Top half of a toy's see-through motor module. Datum: seam centre, x tailward, z up, mm.
- Lower half: 52 square, corners 3; lip 0.7 high, 0.9 inside the outline; 2 x 6 screws at (-13.5, -13.4, 2.8), (14, 13.5, -3.2).
- Clip pegs: 4.3 round, flats 3 apart, gripping 2.5; on the seam, 33 apart front and rear (must not turn), 18 at the sides; one upright at (-8.4, -20.5).
- Spinning weight, 1.7 N: axis x -8.4, radius 10.8, top z 27.
- Motor cover: screws at (-3.7, -17.4), (-18.5, 14.9), faces z 4.4.
- Switch: 12.7 x 6.9 x 8 at (-9.5, 19.7), travel 4; knob 6.6 x 5.4, its flange 6.8 wide and 1 thick under the roof.
- AAA cell: along y at x 15.3, axis z 8.5; contact plates 9.6 x 0.3, backs 48.5 apart.
- Cell's two leads: 0.9 thick, held under the bay at (11, 19.7, 0.5), (12, -14, 0.5).
- Door: flush at z 15.2; hooks at x 8.55, 22.05; insert 3 x 3 at (6.5, -13.8), top z 6.5.
- 30,000 yearly.

Clear ABS shows the weight at work, and moulding forms all the seats in one piece. The wall is 1.5 mm.

A turret 15.4 mm high covers the weight, with about 1 mm beside its sweep and 2.1 mm above it. Four pillars stiffen the turret, and one runs down to take the front case screw.

Eight of the nine sockets lie sideways on the seam, so each wall needs a slide in the mould. Their 7 mm rings are 2.5 mm long, and the front and rear bores have two flats that stop a clip from turning.

The bay opens upward. Keepers hold the contact plates in slots at its ends, and a scoop beside it lets a fingertip under the cell. Windows in the far wall take the door's hooks. A well under the door's screw ends in the insert's hole. That hole is 2.8 mm wide, for in one of 3 mm, the insert's own width, nothing would grip the insert and the door's screw could pull it out. The insert is pressed in hot, so that the tight hole doesn't crack. Two forks under the bay take the cell's leads. Their slots are open below, and a 0.9 mm lead could shake out of a 1 mm slot, so they are 0.8 mm wide and pinch it.

Two posts carry the motor cover, and a frame under the roof locates the switch. Its knob runs in an 11.2 mm slot.

The model, in build123d:

```python
"""Upper housing."""

import functools
import math
from build123d import *

SOCKET_D = 4.3  # every clip's peg fits every socket of the module
PEG_FLAT = 3
LEAD_IN = 0.4
DRAFT = 1  # ribs, bosses and bores
BOX, CORNER_R, WALL, RIB = 52, 3, 1.5, 1
BOX_DRAFT = 1.3
UPPER_H, TOP_EDGE = 15.2, 1.1
FACET, FACET_DROP = 10, 10.7
TURRET_X, TURRET_FOOT_D, TURRET_TOP_D, TURRET_H = -8.4, 32, 27.4, 15.4
PILLAR_R, PILLAR_D, PILLAR_ANGLE = 14.3, 4.2, -111
LIP_W, LIP_H, LIP_PLAY = 0.6, 0.7, 0.15
SIDE_PITCH = 18
END_PITCH = 33
RING_D, RING_L = 7, 2.5
TOP_SOCKET = (TURRET_X, -20.5)
CEILING = UPPER_H - WALL
SCREW_D = 2
PILOT_D = 1.6
PILOT_L = 5.6
SINK_D = 4.3
FRONT_JOINT = 2.8
REAR_SCREW = (14, 13.5, -3.2)
BAY_X, BAY_W, BAY_L, BAY_FLOOR = 15.3, 11, 48.5, 3.3
BAY_UNDER = BAY_FLOOR - 1.1
BAY_MOUTH = BAY_W + 2 * (UPPER_H - BAY_FLOOR) * math.tan(math.radians(DRAFT))
SCOOP_REACH, SCOOP_W, SCOOP_R, SCOOP_FLOOR = 13, 12, 3, 5.5  # a fingertip gets under the cell's plus end; from the bay's middle
DOOR_T, DOOR_PLAY = 1.2, 0.15
DOOR_SCREW = (6.5, -13.8)
DOOR_TAB_D, DOOR_TAB_H, DOOR_SINK = 6.4, 4.7, 1.7
DOOR_RIB_H = 3.6
HOOK_PITCH = 13.5
HOOK_W = 2.4
HOOK_Y = 23.3
HOOK_L = 2
HOOK_POCKET = 7
HOOK_SILL = UPPER_H - DOOR_RIB_H - DOOR_PLAY
DOOR_SCREW_L = 10
INSERT_D, INSERT_L, INSERT_GRIP = 3, 3, 0.2  # its hole is this much tighter; it is pressed in hot
DOOR_SEAT = UPPER_H - DOOR_TAB_H
INSERT_TOP = UPPER_H - DOOR_SINK - DOOR_SCREW_L + INSERT_L
INSERT_FLOOR = INSERT_TOP - INSERT_L - 1
CONTACT_H = 10.2
TAG_W = 2.2
CONTACT_SLOT, KEEPER_W, KEEPER_T, KEEPER_H = 0.6, 2.6, 0.9, 5.5  # the barbs bite 0.2 into the keepers
BACKING_W, BACKING_T = 3.6, 0.25  # a rib behind each plate keeps the mould's blades thick
POST_R = 18
POST_ANGLES = (-75, 124)
SWITCH_AT = (-9.5, 19.7)
SWITCH_L, SWITCH_W, SWITCH_H = 12.7, 6.9, 8
SWITCH_TRAVEL = 4
SWITCH_PLAY = 0.3
FRAME_H = 5
KNOB_L = 6.6
KNOB_W = 5.4
FLANGE_T = 1
STUB_WAY = 3  # a notch in both ledges over the switch clears the gate's stub on the flange's end, whichever way round the knob lies
SHELF = CEILING - SWITCH_PLAY - FLANGE_T - SWITCH_H
LEAD_D = 0.9
FORKS, FORK_W, FORK_Z = [(11, 19.7, 90), (12, -14, 0)], 3.4, 0.5
UP = (Align.CENTER, Align.CENTER, Align.MIN)
DOWN = (Align.CENTER, Align.CENTER, Align.MAX)


def lean(height, angle=DRAFT):
    return height * math.tan(math.radians(angle))


def round_turret(radius, angle):
    return TURRET_X + radius * math.cos(math.radians(angle)), radius * math.sin(math.radians(angle))


POSTS = [round_turret(POST_R, angle) for angle in POST_ANGLES]
CASE_SCREWS = [(*round_turret(PILLAR_R, PILLAR_ANGLE), FRONT_JOINT), REAR_SCREW]  # x, y and where the two bosses meet
END_SOCKETS, SIDE_SOCKETS = [[Rot(0, 0, first + turn) * Pos(BOX / 2, side * pitch / 2) for turn in (0, 180) for side in (-1, 1)] for first, pitch in ((0, END_PITCH), (90, SIDE_PITCH))]
SOCKETS = END_SOCKETS + SIDE_SOCKETS


def rib(place, length, width, tip, root):
    """A drafted rib: length by width at the height tip, growing toward the height root."""
    with BuildPart() as body:
        with BuildSketch(Plane.XY.offset(tip)), Locations(place):
            Rectangle(length, width)
        extrude(amount=root - tip, taper=-DRAFT)
    return body.part


def boss(x, y, diameter, tip, root):
    """A drafted pin: this diameter at the height tip, growing toward the height root."""
    radii = (diameter / 2, diameter / 2 + lean(abs(root - tip)))
    with BuildPart() as body, Locations((x, y, min(tip, root))):
        Cone(*(radii if tip < root else radii[::-1]), abs(root - tip), align=UP)
    return body.part


def pilot_hole():
    """A tapping screw's hole with its lead-in, down from z = 0."""
    with BuildPart() as hole:
        Cylinder(PILOT_D / 2, PILOT_L, align=DOWN)
        Cone(PILOT_D / 2, SCREW_D / 2 + 0.1, LEAD_IN, align=DOWN)
    return hole.part


@functools.cache
def upper_body(inset):
    """The upper housing's outside, with its two facets and its turret, or a body that lies inset within it."""
    top = BOX / 2 - lean(UPPER_H, BOX_DRAFT)
    ridge = Vector(FACET / 2 - top, top - FACET / 2, UPPER_H)
    apex = BOX / 2 - lean(UPPER_H - FACET_DROP, BOX_DRAFT) - CORNER_R * (1 - math.sqrt(0.5))
    normal = Vector(1, 1, 0).cross(ridge - Vector(-apex, apex, UPPER_H - FACET_DROP)).normalized()
    slope = (TURRET_FOOT_D - TURRET_TOP_D) / 2 / TURRET_H
    with BuildPart() as body:
        with BuildSketch():
            RectangleRounded(BOX - 2 * inset, BOX - 2 * inset, CORNER_R - inset)
        extrude(amount=UPPER_H - inset, taper=BOX_DRAFT)
        for side in (-1, 1):
            origin = ridge + normal * inset
            split(bisect_by=Plane((origin.X, side * origin.Y, origin.Z), z_dir=(normal.X, side * normal.Y, normal.Z)))
        facets = body.faces().filter_by(lambda face: 0.2 < face.normal_at().Z < 0.9)
        fillet({*body.faces().sort_by(Axis.Z)[-1].edges(), *facets.edges()}, TOP_EDGE - inset / 3)
        with Locations((TURRET_X, 0, UPPER_H - inset)):
            Cone(TURRET_FOOT_D / 2 - inset * (1 - slope), TURRET_TOP_D / 2 - inset * (1 - slope), TURRET_H, align=UP)
        fillet(body.edges().group_by(Axis.Z)[-1], TOP_EDGE - inset / 3)
    return body.part


def tab_plan(grow):
    with BuildSketch() as plan, Locations(DOOR_SCREW):
        Circle(DOOR_TAB_D / 2 + grow)
        Rectangle(BAY_X - BAY_W / 2 - DOOR_SCREW[0] + 0.6, DOOR_TAB_D + 2 * grow, align=(Align.MIN, Align.CENTER))
    return plan.sketch


def ear_plan(side, grow):
    """A pocket at the bay's far end, which an ear of the door covers: the finger scoop in front (-1), and the rear hook's (1)."""
    reach, width, radius = (SCOOP_REACH, SCOOP_W, SCOOP_R) if side < 0 else ((HOOK_PITCH + HOOK_W) / 2 + 0.5, HOOK_POCKET, 0.3)
    with BuildSketch() as plan:
        with Locations((BAY_X + side * (reach + grow) / 2, HOOK_Y - width / 2)):
            Rectangle(reach + grow, width + 2 * grow)
        fillet(plan.vertices().group_by(Axis.X)[0 if side < 0 else -1], radius + grow)
    return plan.sketch


def bay_pockets():
    """What is sunk into the upper housing from above: the bay, the finger scoop, the door's seat and the contacts' slots."""
    with BuildPart() as pockets:
        add(rib(Pos(BAY_X, 0), BAY_W, BAY_L + 2 * BACKING_T, BAY_FLOOR, UPPER_H))
        for side, floor in ((-1, SCOOP_FLOOR), (1, HOOK_SILL)):
            with BuildSketch(Plane.XY.offset(UPPER_H)):
                add(ear_plan(side, 0))
            extrude(amount=floor - UPPER_H, taper=DRAFT / 2)
        for along in (-1, 1):
            add(rib(Pos(BAY_X, along * (BAY_L / 2 + lean(CONTACT_H) + 1)), BACKING_W, 2, BAY_FLOOR + CONTACT_H, BAY_FLOOR - 1), mode=Mode.SUBTRACT)
            for across in (-1, 1):  # keepers in front of the contact plates
                place = Pos(BAY_X + across * BAY_W / 2, along * (BAY_L / 2 - CONTACT_SLOT - KEEPER_T / 2))
                add(rib(place, 2 * KEEPER_W, KEEPER_T, BAY_FLOOR + KEEPER_H, BAY_FLOOR - 1), mode=Mode.SUBTRACT)
        add(rib(Pos(BAY_X, -BOX / 2), BAY_MOUTH - 2 * lean(DOOR_T), 4 * WALL, UPPER_H - DOOR_T, UPPER_H))  # the door runs out through the near wall
        with BuildSketch(Plane.XY.offset(UPPER_H)):
            add(tab_plan(DOOR_PLAY + lean(DOOR_TAB_H, DRAFT / 2)))
        extrude(amount=-DOOR_TAB_H, taper=DRAFT / 2)
        add(boss(*DOOR_SCREW, SINK_D, INSERT_TOP, DOOR_SEAT))  # the screw's E-clip travels in this well
        with Locations((*DOOR_SCREW, INSERT_TOP)):
            Cylinder((INSERT_D - INSERT_GRIP) / 2, INSERT_TOP - INSERT_FLOOR, align=DOWN)
        with Locations((BAY_X, 0, BAY_UNDER)), GridLocations(0, BAY_L - 1, 1, 2):
            Box(TAG_W + 0.6, 1, BAY_FLOOR - BAY_UNDER, align=UP)
    return pockets.part


def hook_windows(length):
    """Two windows through the far wall, for the door's hooks."""
    with BuildPart() as windows, Locations((BAY_X, HOOK_Y - 0.3, HOOK_SILL)), GridLocations(HOOK_PITCH, 0, 2, 1):
        Box(HOOK_W + 2 * DOOR_PLAY, length, CEILING - HOOK_SILL, align=(Align.CENTER, Align.MIN, Align.MIN))
    return windows.part


def top_relief():
    """Room for a peg's barbs under the socket on the top face."""
    return boss(*TOP_SOCKET, SOCKET_D + 2 * LEAD_IN, UPPER_H, CEILING - 0.5)


def socket_bore(keyed):
    """One socket, along -x from the wall's face, with its lead-in."""
    mouth, back = SOCKET_D / 2 + LEAD_IN, -RING_L - 0.2
    with BuildPart() as bore:
        with BuildSketch():
            Polygon((1, 0), (1, mouth), (0, mouth), (-LEAD_IN, SOCKET_D / 2), (back, SOCKET_D / 2), (back, 0), align=None)
        revolve(axis=Axis.X)
        if keyed:  # two flats keep a clip upright
            with BuildSketch():
                side = [(1, 2 * mouth), (-LEAD_IN, SOCKET_D / 2 + 0.1), (-1, PEG_FLAT / 2 + 0.1), (back, PEG_FLAT / 2 + 0.1)]
                Polygon(*side, *[(x, -y) for x, y in side[::-1]], align=None)
            extrude(amount=SOCKET_D, both=True, mode=Mode.INTERSECT)
    return bore.part


pocket = (SWITCH_L + SWITCH_PLAY, SWITCH_W + SWITCH_PLAY)
knob_way = KNOB_L + SWITCH_TRAVEL + 2 * SWITCH_PLAY  # outlasts the switch's travel
with BuildPart() as ring:  # the lower half of a socket's ring
    Cylinder(RING_D / 2, 2 * RING_L, rotation=(0, 90, 0))
    with BuildSketch(), Locations((-RING_L / 2, 0)):
        Rectangle(RING_L, RING_D + 1)
    extrude(amount=-RING_D, taper=BOX_DRAFT, mode=Mode.INTERSECT)
with BuildPart() as inside:
    add(rib(Pos(BAY_X, 0), BAY_W + 2 * RIB, BOX, BAY_UNDER, UPPER_H))
    add(rib(Pos(BAY_X + HOOK_PITCH / 2 + 1, HOOK_Y), 2 * HOOK_W + 1, 2 * (HOOK_POCKET + RIB), HOOK_SILL - RIB, UPPER_H))  # round the rear hook's pocket
    with BuildSketch(mode=Mode.PRIVATE) as scoop, Locations((BAY_X, HOOK_Y)):  # its wall runs square into the far wall
        Rectangle(SCOOP_REACH + RIB, 2 * (SCOOP_W + RIB), align=(Align.MAX, Align.CENTER))
        fillet(scoop.vertices().group_by(Axis.X)[0], SCOOP_R + RIB)
    for plan, floor in ((scoop.sketch, SCOOP_FLOOR), (tab_plan(DOOR_PLAY + RIB), DOOR_SEAT)):
        with BuildSketch(Plane.XY.offset(floor - RIB)):
            add(plan)
        extrude(amount=UPPER_H - floor + RIB, taper=-DRAFT / 2)
    add(boss(*DOOR_SCREW, SINK_D + 2 * RIB, INSERT_FLOOR - RIB, DOOR_SEAT))
    add(rib(Pos(SWITCH_AT[0], SWITCH_AT[1] + 1), pocket[0] + 2 * RIB, pocket[1] + 2 * RIB + 2, CEILING - FRAME_H, UPPER_H))  # frame for the switch
    add(rib(Pos(SWITCH_AT[0], SWITCH_AT[1] + 2), pocket[0], pocket[1] + 4, SHELF + SWITCH_H, 0), mode=Mode.SUBTRACT)
    add(rib(Pos(SWITCH_AT[0], SWITCH_AT[1] + 2), knob_way, pocket[1] + 4 - 2 * lean(SWITCH_PLAY + FLANGE_T), CEILING, 0), mode=Mode.SUBTRACT)
    add(rib(Pos(*SWITCH_AT), pocket[0] - 2 * lean(SWITCH_PLAY + FLANGE_T), STUB_WAY, CEILING, 0), mode=Mode.SUBTRACT)
    for x, y in POSTS:
        add(boss(x, y, PILLAR_D, SHELF, UPPER_H))
    for x, y, angle in FORKS:
        add(rib(Location((x, y), angle), FORK_W, RIB, FORK_Z - 1.5, BAY_UNDER))
        with Locations(Location((x, y, FORK_Z + LEAD_D / 2), angle)):
            Box(LEAD_D - 0.1, 2 * RIB, 3, align=DOWN, mode=Mode.SUBTRACT)  # pinches the lead
    for turn in range(0, 360, 90):  # four pillars stiffen the turret
        add(boss(*round_turret(PILLAR_R, PILLAR_ANGLE + turn), PILLAR_D, CEILING - 0.5 if turn else FRONT_JOINT, UPPER_H + TURRET_H))
    for socket in SOCKETS:
        add(rib(socket, 2 * RING_L, RING_D, 0, UPPER_H))
    add(upper_body(WALL / 3), mode=Mode.INTERSECT)
with BuildPart() as housing:
    add(upper_body(0))
    add(upper_body(WALL), mode=Mode.SUBTRACT)
    with BuildSketch():  # rebate for the lip
        RectangleRounded(BOX - 2 * (WALL - LIP_W - LIP_PLAY), BOX - 2 * (WALL - LIP_W - LIP_PLAY), CORNER_R - WALL + LIP_W + LIP_PLAY)
        with Locations(*SOCKETS):
            Rectangle(2 * RING_L, RING_D, mode=Mode.SUBTRACT)
    extrude(amount=LIP_H + LIP_PLAY, mode=Mode.SUBTRACT)
    add(inside.part)
    with Locations(*SOCKETS):
        add(ring.part)
    for places, keyed in ((END_SOCKETS, True), (SIDE_SOCKETS, False)):
        with Locations(*places):
            add(socket_bore(keyed), mode=Mode.SUBTRACT)
    add(boss(*REAR_SCREW[:2], PILLAR_D, REAR_SCREW[2], BAY_UNDER))
    add(boss(*TOP_SOCKET, RING_D, UPPER_H + RING_L, UPPER_H - WALL / 2))  # a ninth socket stands on the top face
    with Locations(Location((*TOP_SOCKET, UPPER_H + RING_L), (0, -90, 0))):
        add(socket_bore(keyed=False), mode=Mode.SUBTRACT)
    add(top_relief(), mode=Mode.SUBTRACT)
    add(bay_pockets(), mode=Mode.SUBTRACT)
    add(hook_windows(2 * HOOK_L), mode=Mode.SUBTRACT)
    with Locations(*CASE_SCREWS, *[(x, y, SHELF) for x, y in POSTS]):
        add(pilot_hole(), rotation=(180, 0, 0), mode=Mode.SUBTRACT)
    with BuildSketch(Plane.XY.offset(CEILING)), Locations(SWITCH_AT):
        RectangleRounded(knob_way, KNOB_W + SWITCH_PLAY, 1)
    extrude(amount=WALL, mode=Mode.SUBTRACT)

result = housing.part
```
